Each motor of a toy quadcopter sits in an upright pod, open at the bottom. This piece closes the pod. Sizes in mm from the motor's axis and the ground; the pod's arm lies toward +x.

- Pod: 9.1 across at z = 16.5, drafted 0.6° toward its lower end at z = 7.2. Four 3 mm ribs stand round it at 45°, 3.8 from the axis.
- A lug on each ±y side: 2.2 wide, reaching 5.25 from the axis, flat on top at z = 16.5, ramped underneath.
- Motor: 7.0 across, its foot at z = 5.0. Two 0.6 mm leads leave the middle of the foot, dip to z = 2.7 and turn up the pod's +x side.
- When a propeller is pressed on, up to 40 N comes down through the motor. A crash gives 3 N.
- Removed by hand for a motor change, then used again.
- The leads must not be pinched when the craft is set down.
- 400,000 a year.

Four hundred thousand a year, opened without tools, suggests a snap fit in PP, which flexes again and again.

The piece is a shallow cup under the motor with two upright loops. Each loop's bar catches on a lug's flat top. To pass the lug, a loop 0.8 mm thick bends out by 0.6 mm over about 10 mm: 1.5 × 0.8 × 0.6 / 9.7² is 0.8 % strain, which PP takes easily. The loops' four legs have about 2.7 mm² in all, so 40 N gives 15 MPa, about half of yield.

The cup's floor is 0.9 mm thick and lies 0.2 mm below the can, which rests on it only when pushed. A 4 mm eye and a 2 mm slot toward the arm let the leads out. Four feet reach z = 2.5, just below the leads' bend, so the leads aren't pinched against the ground.

The loops' windows run out at the bottom, so the mould needs no slides.

The part in build123d (millimetres):

```python
"""Motor cap. The can stands on its floor when a propeller is pressed on. A fingernail lifts each loop off its lug."""

import math
from build123d import *

LEAD_IN = 0.3
WALL, DRAFT = 1, 0.6
ARM_LOW = 16.5
POD_D = 9.1
POD_TOP = 22
POD_BOTTOM = 7.2
POD_RIB_D = 3
POD_RIB_AT = 3.8
LUG_W = 2.2
CAP_BOTTOM, CAP_WALL, CAP_PLAY, LEG_GAP = 2.5, 0.9, 0.2, 2
CAP_EYE, CAP_SLOT = 4, 2  # the leads' way
LOOP_W, LOOP_T, LOOP_BAR, LOOP_GAP = 4.6, 0.8, 1.6, 0.1
MOTOR_D = 7
MOTOR_L = 16
MOTOR_Z = POD_TOP - WALL
CAP_FLOOR, CAP_RIM = MOTOR_Z - MOTOR_L - CAP_PLAY, POD_BOTTOM - 2 * CAP_PLAY
PILOT_PLAY = 0.1
UP = (Align.CENTER, Align.CENTER, Align.MIN)


def tan(degrees):
    return math.tan(math.radians(degrees))


def both_sides(points):
    """A half outline and its mirror image, as one loop."""
    return [*points, *[(-x, v) for x, v in reversed(points) if x]]


def drafted(diameter, z):
    """The radius at the height z of a round of the pod or its cap, which has that diameter where the arm meets it."""
    return diameter / 2 - abs(z - ARM_LOW) * tan(DRAFT)


def cap_room():
    """The inside of the cup, and all that lies above it between the loops."""
    r, top = MOTOR_D / 2 + PILOT_PLAY / 2, ARM_LOW + LOOP_BAR
    face = POD_D / 2 + LOOP_GAP
    with BuildPart() as room:
        add(turned((0, CAP_FLOOR), (r, CAP_FLOOR), (r, CAP_RIM - LEAD_IN), (r + LEAD_IN, CAP_RIM), (0, CAP_RIM)))
        with BuildSketch(Plane.YZ):
            Polygon(both_sides([(drafted(2 * face, CAP_RIM), CAP_RIM), (face, ARM_LOW), (face, top - 2 * LEAD_IN), (face + LEAD_IN, top)]), align=None)
        extrude(amount=POD_D, both=True)
    return room.part


def turned(*profile):
    """A round part from its half section (radius, z)."""
    with BuildPart() as part:
        with BuildSketch(Plane.XZ):
            Polygon(*profile, align=None)
        revolve(axis=Axis.Z)
    return part.part


under, top, r = CAP_FLOOR - CAP_WALL, ARM_LOW + LOOP_BAR, MOTOR_D / 2
window = LUG_W / 2 + LOOP_GAP
with BuildPart() as cap:
    with BuildSketch(Plane.XY.offset(top)):
        RectangleRounded(LOOP_W, POD_D + 2 * (LOOP_GAP + LOOP_T), LEAD_IN)
    extrude(amount=under - top, taper=DRAFT)
    with BuildSketch(Plane.XZ):  # the loops' windows are open downward
        Polygon(both_sides([(window + (ARM_LOW - under) * tan(DRAFT), under), (window, ARM_LOW)]), align=None)
    extrude(amount=POD_D, both=True, mode=Mode.SUBTRACT)
    with Locations((0, 0, CAP_BOTTOM)):
        Cone(drafted(POD_D, CAP_BOTTOM), drafted(POD_D, CAP_RIM), CAP_RIM - CAP_BOTTOM, align=UP)
        with PolarLocations(POD_RIB_AT, 4, 45):
            Cone(POD_RIB_D / 2 - LEAD_IN, drafted(POD_RIB_D, CAP_RIM), CAP_RIM - CAP_BOTTOM, align=UP)
        Cylinder(r, under - CAP_BOTTOM, align=UP, mode=Mode.SUBTRACT)
        with PolarLocations(0, 2, 0, 180):
            Box(2 * POD_D, LEG_GAP, under - CAP_BOTTOM, align=UP, mode=Mode.SUBTRACT)
    add(cap_room(), mode=Mode.SUBTRACT)
    with BuildSketch(Plane.XY.offset(under)):
        Circle(CAP_EYE / 2)
        Rectangle(POD_D, CAP_SLOT, align=(Align.MIN, Align.CENTER))
    extrude(amount=CAP_RIM - under, mode=Mode.SUBTRACT)

result = cap.part
```
